Near its hinge, a welded box arm of a rover changes from four sheet walls to a solid 6061 block. We need the piece that passes the twist, up to 82 N m, from one to the other. Seen along the arm, with y across and z up from its axis, the walls' inner faces are at y ±32.3, the top's underside is at z 42.3 and the floor's lower face at z −45. The floor begins just behind this piece. The block's end face touches it over y −16 to 32 and z 19 to 42. Top and floor are each bent from one sheet with a wall, with an inside radius of 2.7 mm: the top at the +y corner, the floor at −y. Water must not stay in the arm. The arm's own sheet is 5052, 2.66 mm thick. Four arms a year.

Twist runs round a box as shear in its walls, and it reaches the block only if something joins all four of them. A flat plate across the end does that: 64.7 × 87.3 mm, laser-cut from the same 2.66 mm 5052 as the arm, so that it welds evenly. The shear flow is 82,000 / (2 × 67.3 × 87.3) = 7 N/mm, under 3 MPa in the walls. The plate itself works harder, because the block holds it only above z 19. The flow into the 64 mm below that bends it in its own plane with 2 × 7 × 64 × 67 = 60,000 N mm. If only the block's 48 mm of width resists, and the walls give no help, that is 60,000 / (2.66 × 48² / 6) = 59 MPa. 5052 softened by welding still yields no lower than about 65 MPa, so the arm's own thickness holds, but on this sum a much thinner plate would not.

It reaches down to the floor's lower face, because the floor starts behind it and can be welded against it.

Two corners are cut. At the top's bend a 3 mm chamfer clears the inside radius. At the floor's bend the cut is 9 mm, which leaves an opening at the lowest corner for water to drain.

CAD program (CadQuery, mm):

```python
"""Root web."""

import cadquery as cq

SHEET = 2.66
ARM_W, ARM_H = 70, 90
ARM_IN_Y, ARM_IN_Z = ARM_W / 2 - SHEET, ARM_H / 2 - SHEET
BLOCK_CHAMFER = 3
ROOT_WEB_RELIEF = 9

# it takes the arm's twist from top, walls and floor into the root block
web = (
    cq.Workplane("XY", origin=(0, -ARM_H / 2, 0))  # x runs across the arm, y is the height above its axis
    .box(2 * ARM_IN_Y, ARM_IN_Z + ARM_H / 2, SHEET, centered=(True, False, False))
    .edges("|Z and >X and >Y").chamfer(BLOCK_CHAMFER)  # clears the top's bend
    .edges("|Z and <X and <Y").chamfer(ROOT_WEB_RELIEF)  # leaves the floor's bend open, to drain
)

result = web
```
